This pinion takes the drive from a servo motor to the gear that tilts a robot's wrist. All distances are from the motor's flange face.

The motor shaft is 22 across and ends at 55. It has a 6 mm key between 14 and 43 and an M6 thread in its end. The mating gear has 58 teeth of module 2, 20°, on centres of 96, and its teeth lie from 60 to 76, beyond the end of the shaft.

The motor goes in with the pinion already on it, 11 mm to one side, away from the gear, and is then slid into mesh. This takes the pinion past another gear, 132 across, which turns on the mating gear's axis at 32 to 48. For this the housing has a round way 94 across and 79 deep, centred midway between the pinion's two places.

Torque is 8 N m steadily and 19 at peak, at up to 3,000 rpm, in both directions and in grease. We need 300 a year.

Centres of 96 at module 2 make 96 teeth in the pair, so the pinion has 38 and is 80 across. Moved 11 mm sideways it sweeps 91, which passes the 94 way. Its teeth then pass the 132 gear by 107 - 40 - 66 = 1 mm, and in mesh the hub clears that gear by 11.

The gear lies beyond the shaft's end, so the pinion has to reach out. A hub of 38 runs from 12 to 59 and the teeth from 59 to 77, 1 mm past the gear on each side. The 22 bore ends at 55 against a web 8 mm thick. An M6 screw through the web pulls it onto the shaft's end, and its head lies in a 12 mm recess inside the toothed part, so nothing sticks out into the housing.

The keyway ends blind, so it is slotted, not broached. If it stopped at 45, just past the key, it would end in solid metal, where the tool has no room to run out. So I carry it on into a groove in the bore, from 50 to 55. The groove is 29 across, as the keyway's corners lie 14.1 from the axis; the grinding wheel runs out there too. Over both the hub keeps at least 4.5 mm of wall.

At peak the teeth carry 19 / 0.038 = 500 N, which is little. I hob 42CrMo4 and induction harden it for wear, then grind the bore so that the teeth run true.

CAD program (build123d, mm):

```python
"""Bend pinion."""

import math
from collections import namedtuple
from build123d import *

EDGE = 0.5  # lead-in of turned edges
DRILLED = 15  # smaller bores are left as drilled
STOCK = 4  # on the machined faces of castings
BACKLASH = 0.12
Motor = namedtuple("Motor", "side pilot pcd screw flange body cap length shaft reach key end_screw plug_at plug")
WRIST_MOTOR = Motor(130, 110, 145, 8, 12, 185, 78, 228, 22, 55, 6, 6, 120, 23)
RUN_OUT_D, RUN_OUT_WIDE = 29, 5  # groove at the bore's end, for the slotting tool and the grinding wheel
MOTOR_FACE = 220
WRIST_MODULE = 2
TOOTH_WIDE = 16
WRIST_TEETH = {"spin": (32, 64), "bend": (38, 58), "roll": (32, 64)}  # pinion and gear
GEAR_AT = {"spin": 252, "bend": 280, "roll": 306}
PIPE_PORT = 9.73
PORT_DRILL = 8.8
PORT_TAPPED = 11
PITCHES = {3: 0.5, 4: 0.7, 5: 0.8, 6: 1, 8: 1.25, PIPE_PORT: 0.907, 10: 1.5, 12: 1.75, 16: 2, 24: 3}
CLEAR = {3: 3.4, 4: 4.5, 5: 5.5, 6: 6.6, 8: 9, 10: 11, 12: 13.5, 16: 17.5, 24: 25}
HEADS = {3: (5.5, 2.5), 4: (7, 3), 5: (8.5, 4), 6: (10, 5), 8: (13, 6), 10: (16, 8), 12: (18, 10), 16: (24, 14)}  # ISO 4762: head, key
KEYS = {5: (14, 3, 2.3, 5), 6: (16, 3.5, 2.8, 6), 10: (45, 5, 3.3, 8), 12: (22, 5, 3.3, 8), 18: (28, 4.8, 2.3, 7)}
Z = Vector(0, 0, 1)
UP, DOWN = (Align.CENTER, Align.CENTER, Align.MIN), (Align.CENTER, Align.CENTER, Align.MAX)
Bore = namedtuple("Bore", "name place d depth cored lead", defaults=(0, 0))
Facing = namedtuple("Facing", "name place d cored stock spigot", defaults=(0, STOCK, 0))
Flat = namedtuple("Flat", "name place long wide stock", defaults=(STOCK,))
Pocket = namedtuple("Pocket", "name place long wide depth")  # round-ended
Groove = namedtuple("Groove", "name place d wide depth")  # in a face; d is its outside
BackFace = namedtuple("BackFace", "name place d depth wide")  # a disc cutter's bite behind a flange; x points away from the work
Turned = namedtuple("Turned", "start outside inside grooves recesses", defaults=((), (), ()))  # steps (diameter, to z); grooves outside and recesses inside (diameter, from z, width)
Teeth = namedtuple("Teeth", "module count start end")
Keyway = namedtuple("Keyway", "wide bore start end")


def up(z):
    return Pos(0, 0, z)


def polar(r, angle, centre=(0, 0)):
    return centre[0] + r * math.cos(math.radians(angle)), centre[1] + r * math.sin(math.radians(angle))


def tap_drill_depth(holes):
    return holes.depth + 3 * PITCHES[holes.d]


def outline(points, plane=Plane.XY):
    """A polygon of (u, v) or (u, v, corner radius)."""
    with BuildSketch(mode=Mode.PRIVATE) as sketch:
        flat = [p[:2] for p in points]
        area = sum(a[0] * b[1] - a[1] * b[0] for a, b in zip(flat, flat[1:] + flat[:1]))
        Polygon(*(flat if area > 0 else flat[::-1]), align=None)
        for u, v, radius in (p for p in points if len(p) > 2 and p[2]):
            fillet(sketch.vertices().sort_by_distance((u, v, 0))[0], radius)
    return plane * sketch.sketch


def spin(points, place=Location(), mode=Mode.ADD):
    """Revolves an outline of (r, z) about the z of a place."""
    revolve(place * outline(points, Plane.XZ), Axis(place), mode=mode)


def barrel(d, start, end, places=(Location(),), mode=Mode.ADD):
    with Locations(*[p * up(min(start, end)) for p in places]):
        Cylinder(d / 2, abs(end - start), align=UP, mode=mode)


def machine(features):
    """Cuts the features into the piece that is being built."""
    for f in features:
        if isinstance(f, Facing):
            inner = f.spigot / 2
            spin([(inner, 0), (f.d / 2, 0), (f.d / 2, f.stock + 1), (inner, f.stock + 1)], f.place, Mode.SUBTRACT)
        elif isinstance(f, Flat):
            with Locations(f.place):
                Box(f.long, f.wide, f.stock + 1, align=UP, mode=Mode.SUBTRACT)
        elif isinstance(f, Bore):
            r = f.d / 2
            mouth = [(r, -f.lead), (r + f.lead, 0)] if f.lead else [(r, 0)]
            spin([(0, 0), (0, -f.depth), (r, -f.depth), *mouth], f.place, Mode.SUBTRACT)
        elif isinstance(f, Groove):
            r = f.d / 2
            spin([(r - f.wide, 0), (r - f.wide, -f.depth), (r, -f.depth), (r, 0)], f.place, Mode.SUBTRACT)
        elif isinstance(f, Pocket):
            with BuildSketch(mode=Mode.PRIVATE) as slot:
                SlotOverall(f.long, f.wide)
            extrude(f.place * slot.sketch, -f.depth, mode=Mode.SUBTRACT)
        elif isinstance(f, BackFace):
            barrel(f.d, -f.depth, -f.depth - f.wide, [f.place], Mode.SUBTRACT)
        elif f.kind == "tap port":
            barrel(f.d, 0, -PORT_TAPPED, f.places, Mode.SUBTRACT)
            barrel(PORT_DRILL, 0, -f.depth, f.places, Mode.SUBTRACT)
        else:
            barrel(f.d, 0, -f.depth, f.places, Mode.SUBTRACT)
            if f.kind == "tap":
                barrel(f.d - PITCHES[f.d], 0, -tap_drill_depth(f), f.places, Mode.SUBTRACT)
            if f.kind == "ream":
                barrel(f.d - 0.2, 0, -f.depth - 1, f.places, Mode.SUBTRACT)
            if f.kind == "ream blind":
                with Locations(*[p * up(-f.depth) for p in f.places]):
                    Cone(0, f.d / 2, 0.3 * f.d, align=DOWN, mode=Mode.SUBTRACT)
            if f.sink:
                barrel(f.head, 0, -f.sink, f.places, Mode.SUBTRACT)
            elif f.head:
                with Locations(*f.places):
                    Cone(0, f.head / 2, f.head / 2, align=DOWN, mode=Mode.SUBTRACT)


def contour(start, steps, inside=False):
    """(r, z) along turned steps, with a lead-in on each edge that stands out."""
    points, way = [], -1 if inside else 1
    for k, (d, end) in enumerate(steps):
        r, chamfered = d / 2, d >= DRILLED or not inside
        first = chamfered and (k == 0 or way * (d - steps[k - 1][0]) > 2 * EDGE)
        last = chamfered and (k == len(steps) - 1 or way * (d - steps[k + 1][0]) > 2 * EDGE)
        points += [(r - way * EDGE, start), (r, start + EDGE)] if first else [(r, start)]
        points += [(r, end - EDGE), (r - way * EDGE, end)] if last else [(r, end)]
        start = end
    return points


def turn(shape):
    inside = shape.inside or [(0, shape.outside[-1][1])]
    spin(contour(shape.start, shape.outside) + contour(shape.start, inside, True)[::-1])
    for d, start, wide in shape.grooves:
        spin([(d / 2, start), (d, start), (d, start + wide), (d / 2, start + wide)], mode=Mode.SUBTRACT)
    for d, start, wide in shape.recesses:
        barrel(d, start, start + wide, mode=Mode.SUBTRACT)


def tip_d(teeth):
    return teeth.module * (teeth.count + 2)


def half_tooth(module, count, r):
    """Half the angle that an involute tooth of 20 degrees takes up at radius r."""
    pitch, pressure = module * count / 2, math.radians(20)
    there = math.acos(min(1, pitch * math.cos(pressure) / r))
    return math.degrees((math.pi * module / 2 - BACKLASH) / (2 * pitch) + math.tan(pressure) - pressure - math.tan(there) + there)


def hob(teeth):
    """Cuts the gaps of a spur gear; a tooth points along x."""
    m, n = teeth.module, teeth.count
    root, tip = m * (n / 2 - 1.25), m * (n / 2 + 1) + 0.2
    base = max(root, m * n / 2 * math.cos(math.radians(20)))
    radii = [base + (tip - base) * k / 4 for k in range(5)]
    left = [polar(r, half_tooth(m, n, r)) for r in [root, *radii]]
    right = [polar(r, 360 / n - half_tooth(m, n, r)) for r in [root, *radii]]
    with BuildSketch(mode=Mode.PRIVATE) as gap:
        with BuildLine():
            for flank in (left, right):
                Spline(*flank[1:])
                if base > root:
                    Line(flank[0], flank[1])
            Line(left[0], right[0])
            Polyline(left[-1], polar(tip + m, 180 / n), right[-1])
        make_face()
    extrude([up(teeth.start) * Rot(0, 0, 360 * k / n) * gap.face() for k in range(n)], teeth.end - teeth.start, dir=Z, mode=Mode.SUBTRACT)


def keyway_top(keyway):
    return keyway.bore / 2 + KEYS[keyway.wide][2]


def broach(keyway):
    with Locations(up(keyway.start)):
        Box(keyway_top(keyway), keyway.wide, keyway.end - keyway.start, align=(Align.MIN, Align.CENTER, Align.MIN), mode=Mode.SUBTRACT)


Round = namedtuple("Round", "shape features teeth keyway", defaults=((), None, None))


def pinion(motor, teeth, shank, seat):
    """z runs from the motor's flange along its shaft; the end screw's head bears at seat."""
    end = max(teeth.end, seat)
    outside = [(shank, teeth.start), (tip_d(teeth), teeth.end)] + [(shank, end)] * (end > teeth.end)
    run_out = motor.reach - RUN_OUT_WIDE
    inside = [(motor.shaft, run_out), (RUN_OUT_D, motor.reach), (CLEAR[motor.end_screw], seat)] + [(HEADS[motor.end_screw][0] + 2, end)] * (end > seat)
    return Round(Turned(12, outside, inside), (), teeth, Keyway(motor.key, motor.shaft, 12, run_out + 1))  # it opens into the groove


def wrist_pinion(axis):
    start = GEAR_AT[axis] - MOTOR_FACE - 1
    return pinion(WRIST_MOTOR, Teeth(WRIST_MODULE, WRIST_TEETH[axis][0], start, start + TOOTH_WIDE + 2), 38, WRIST_MOTOR.reach + 8)


BEND_PINION = wrist_pinion("bend")
piece = BEND_PINION

with BuildPart() as part:
    turn(piece.shape)
    machine(piece.features)
    if piece.keyway:
        broach(piece.keyway)
    if piece.teeth:
        hob(piece.teeth)

result = part.part
```
